- Job: closes the top of a spraying drone's rear bay and ties three arm hinges together. 2,000 a year.
- Datum: aircraft centre, y forward, z = 0 on the frame's rim, where the part lies. The frame is 254 mm wide, 313 over the ears under the side hinges, and ends at y = -258. An overhang of 10 mm does no harm.
- Hinge bolts, M4: (±130.9, -191.4), (±140.7, -146.4), (±92.7, -176.7), (±105.2, -144.0); tail (-17.5, -248), (28, -241), (±17.5, -207).
- The side hinges touch it from below. The tail hinge's top is at z = -25, with spacers between.
- Keep clear: battery well, x ±61.5, y -178.5 to -91.5.
- Close against spray: the tail gap above the hinge, x -27 to 38.5 at the rear and on round the corner, along x = 38.5, to y = -229; two cable lanes at y = -90, x 71 to 123.5 on each side, down to another deck at z = -48.
- Carries a cover on M3 screws at (±76, -195) and (±117, -104), and a power socket, body 18 × 36 mm, at (-81, -122) with M3 screws 25.5 mm fore and aft.
- Load: 120 N up on each arm, 535 mm from the side pivots and 397 mm from the tail's.
- Outdoors, wet.

The deck has to hold three hinges and shut three openings, so one bent sheet does both. I choose 2 mm 5052-H32, which bends at an inside radius of one thickness without cracking.

The plate is a U round the battery well, 1.5 mm clear of it at each side. The tail flange reaches down 24 mm and stops 1 mm above the hinge. The two lane flanges reach 47.5 mm, 0.5 mm short of the deck below, so neither holds the plate off its seat.

The tail flange alone would leave 29 × 25 mm open to spray at the gap's right side. So the plate's edge at x = 38.5 has a flange too, 24 mm deep. Its wall runs forward to y = -227, 2 mm past the gap. At the corner the walls of both flanges run on below their bends until 0.5 mm is left between them, and a drop of sealant fills the 2 mm hole between the bends. The side flange's bend ends at y = -231, before the plate widens and 2 mm short of the gap's end, so a second drop fills the 2 mm slot left there between the plate's edge and the top of the wall.

The hinge bolts pass through 4.5 mm holes. The cover's and socket's screws need threads that 2 mm of sheet can't give, so their six holes are 4.2 mm, for pressed-in M3 nuts. The socket's window leaves 0.5 mm all round.

The tail arm brings 120 × 0.397 = 48 N m through tall spacers. Each side arm brings more, 120 × 0.535 = 64 N m, though the plate lies right on its hinge. Which place is the most strained isn't worked out, so all three are to be tested.

The model, in build123d:

```python
"""Rear deck. The frame's rim, z = 0 in the brief, lies at z = 500 here."""

import math
from collections import namedtuple
from functools import cache
from build123d import *

DRAFT = 0.6
CLEAR_M4 = 4.5
LEVEL, STEP = 450, 25
SIDE_X, SIDE_Y, END_Y, SWEEP = 632, 365, 640, 21
SIDE_REACH, END_REACH = 522, 384  # from the hinge's face to the motor
Arm = namedtuple("Arm", "name x y z heading reach fold spin blades")  # fold, spin: 1 is anticlockwise from above
ARMS = [Arm("tail", 0, -END_Y, LEVEL, -90, END_REACH, 1, -1, 119),
        Arm("rear right", SIDE_X, -SIDE_Y, LEVEL + STEP, -SWEEP, SIDE_REACH, 1, 1, -31),
        Arm("front right", SIDE_X, SIDE_Y, LEVEL - STEP, SWEEP, SIDE_REACH, -1, -1, -12),
        Arm("nose", 0, END_Y, LEVEL, 90, END_REACH, -1, 1, 120),
        Arm("front left", -SIDE_X, SIDE_Y, LEVEL - STEP, 180 - SWEEP, SIDE_REACH, 1, -1, 13),
        Arm("rear left", -SIDE_X, -SIDE_Y, LEVEL + STEP, 180 + SWEEP, SIDE_REACH, -1, 1, 6)]
TAIL, REAR_RIGHT, FRONT_RIGHT, NOSE, FRONT_LEFT, REAR_LEFT = ARMS
ROOT_BOLTS = [(-8, -17.5), (-15, 28), (-49, -17.5), (-49, 17.5)]
DECK_T = 2
REAR_RIM = LEVEL + 2 * STEP
FRAME_X = 127
FRAME_END = 258
END_EAR = 38.5
REAR_BAY = -90
COVER_EAR = [(-42, -24), (-30, -29.5), (8, -27), (8, 27), (-8, 40), (-42, 42)]
BATTERY_WELL = (123, 87)
LANE_END = (71, 123.5)  # the x from which and to which each cable lane's flange runs
TAIL_FLANGE, LANE_FLANGE = STEP - 1, 2 * STEP - DECK_T - 0.5  # how far the rear deck's flanges reach down
COVER_SCREWS = [(s * x, y) for s in (-1, 1) for x, y in ((76, -195), (117, -104))]
CLINCH_M3 = 4.2
SOCKET_AT = (-81, -122)
SOCKET_SCREWS = (-25.5, 25.5)
SOCKET_BODY = (18, 36)
COVER_Z = REAR_RIM + DECK_T


def whole(half):
    """An outline from its right half."""
    return [*half, *[(-x, y) for x, y in reversed(half)]]


def rectangle(w, h, x=0, y=0):
    return [(x - w / 2, y - h / 2), (x + w / 2, y - h / 2), (x + w / 2, y + h / 2), (x - w / 2, y + h / 2)]


def anticlockwise(points):
    area = sum(p[0] * q[1] - q[0] * p[1] for p, q in zip(points, [*points[1:], points[0]]))
    return list(points) if area > 0 else list(points)[::-1]


def inset(points, by):
    """The outline with each side moved inward."""
    corners, out = [Vector(*p) for p in anticlockwise(points)], []
    for a, b, c in zip([corners[-1], *corners], corners, [*corners[1:], corners[0]]):
        m, n = (Vector(0, 0, 1).cross(side).normalized() for side in (b - a, c - b))
        out.append(tuple(b + (m + n) * (by / (1 + m.dot(n))))[:2])
    return out


def outline(points, z=0, r=0, by=0):
    """A flat face at height z with corners rounded to r, moved inward all round."""
    corners = [Vector(x, y, z) for x, y in inset(points, by)]
    if not r:
        return Face(Wire.make_polygon(corners))
    arcs = []
    for a, b, c in zip([corners[-1], *corners], corners, [*corners[1:], corners[0]]):
        m, n = (b - a).normalized(), (c - b).normalized()
        turn = math.atan2(m.cross(n).Z, m.dot(n))
        run = (r - math.copysign(1, turn) * by) * math.tan(abs(turn) / 2)
        arcs.append(Edge.make_tangent_arc(b - m * run, m, b + n * run))
    return Face(Wire([e for arc, after in zip(arcs, [*arcs[1:], arcs[0]]) for e in (arc, Edge.make_line(arc @ 1, after @ 0))]))


def prism(points, z0, z1, r=0, draft=DRAFT, mode=Mode.ADD, plane=Plane.XY):
    """Extrudes the outline from z0 to z1. It narrows by the draft on its way, or widens if that is negative."""
    if not draft:
        return extrude(plane * outline(points, z0, r), z1 - z0, dir=plane.z_dir, mode=mode)
    by = abs(z1 - z0) * math.tan(math.radians(draft))
    return loft([plane * outline(points, z0, r), plane * outline(points, z1, r, by)], ruled=True, mode=mode)


def posts(spots, d, z0, z1, draft=DRAFT, mode=Mode.ADD, plane=Plane.XY):
    """Round bosses or cored holes, d across at z0."""
    h = abs(z1 - z0)
    end = d - 2 * h * math.tan(math.radians(draft))
    with Locations(*[Location(plane) * Pos(x, y, (z0 + z1) / 2) * Rot(0 if z1 > z0 else 180, 0, 0) for x, y in spots]):
        return Cone(d / 2, end / 2, h, mode=mode) if draft else Cylinder(d / 2, h, mode=mode)


def holes(spots, d, z0, z1, plane=Plane.XY):
    return posts(spots, d, z0, z1, 0, Mode.SUBTRACT, plane)


def spot(place, x=0, y=0, z=0):
    return tuple((place * Pos(x, y, z)).position)


ALONG_X = Plane.YZ  # spots are (y, z)
ALONG_Y = Plane.XZ  # spots are (x, z); heights run toward -y
FLIP = Rot(180, 0, 0)


def pod(arm):
    return Pos(arm.x, arm.y, arm.z) * Rot(0, 0, arm.heading)


def stem(arm):
    return pod(arm) * Pos(-arm.reach, 0, 0)


def hinge(arm):
    """One hinge serves both hands: turned over, it folds the other way."""
    return stem(arm) * (Location() if arm.fold > 0 else FLIP)


def on_hinge(arm, points):
    return [spot(hinge(arm), x, y)[:2] for x, y in points]


def flange(y, z, x0, x1, depth, outward, t, plane=ALONG_X):
    """A flange bent down from the edge y of a plate whose underside lies at z."""
    with BuildSketch(plane.offset(x0)) as section:
        with Locations((y, z - t)):
            Circle(2 * t)
            Circle(t, mode=Mode.SUBTRACT)
            Rectangle(3 * t, 3 * t, align=(Align.MIN if outward > 0 else Align.MAX, Align.MIN), mode=Mode.INTERSECT)
        with Locations((y + outward * 1.5 * t, z - t)):
            Rectangle(t, depth - t, align=(Align.CENTER, Align.MAX))
    extrude(section.sketch, x1 - x0, dir=plane.z_dir)


@cache
def make_rear_deck():
    tail, front, notch = -FRAME_END, REAR_BAY, BATTERY_WELL[0] / 2 + 1.5
    half = [(END_EAR, tail), (END_EAR, -228), *on_hinge(REAR_RIGHT, COVER_EAR[1:5]), (FRAME_X + 1, -120), (FRAME_X + 1, front), (notch, front), (notch, -180)]
    with BuildPart() as deck:
        prism(whole(half), REAR_RIM, COVER_Z, draft=0)
        fillet([e for e in deck.edges().filter_by(Axis.Z) if e.center().Y > tail + 1], 3)
        flange(tail, REAR_RIM, -END_EAR, END_EAR, TAIL_FLANGE, -1, DECK_T)
        flange(END_EAR, REAR_RIM, 231, FRAME_END, TAIL_FLANGE, 1, DECK_T, ALONG_Y)  # the gap's right side; the bend ends before the plate widens
        # below their bends the two walls run on, to 0.5 from each other at the corner, and past the gap's front end
        for wall in (rectangle(2.5, DECK_T, END_EAR + 0.25, tail - 1.5 * DECK_T), rectangle(DECK_T, 35, END_EAR + 1.5 * DECK_T, tail + 13.5)):
            prism(wall, REAR_RIM - TAIL_FLANGE, REAR_RIM - DECK_T, draft=0)
        for s in (1, -1):
            flange(front, REAR_RIM, *sorted(s * x for x in LANE_END), LANE_FLANGE, 1, DECK_T)
        holes([p for arm in (TAIL, REAR_RIGHT, REAR_LEFT) for p in on_hinge(arm, ROOT_BOLTS)], CLEAR_M4, REAR_RIM, COVER_Z)
        holes(COVER_SCREWS + [(SOCKET_AT[0], SOCKET_AT[1] + y) for y in SOCKET_SCREWS], CLINCH_M3, REAR_RIM, COVER_Z)
        prism(inset(rectangle(*SOCKET_BODY, *SOCKET_AT), -0.5), REAR_RIM, COVER_Z, 2, 0, Mode.SUBTRACT)
    return deck.part


result = make_rear_deck()
```
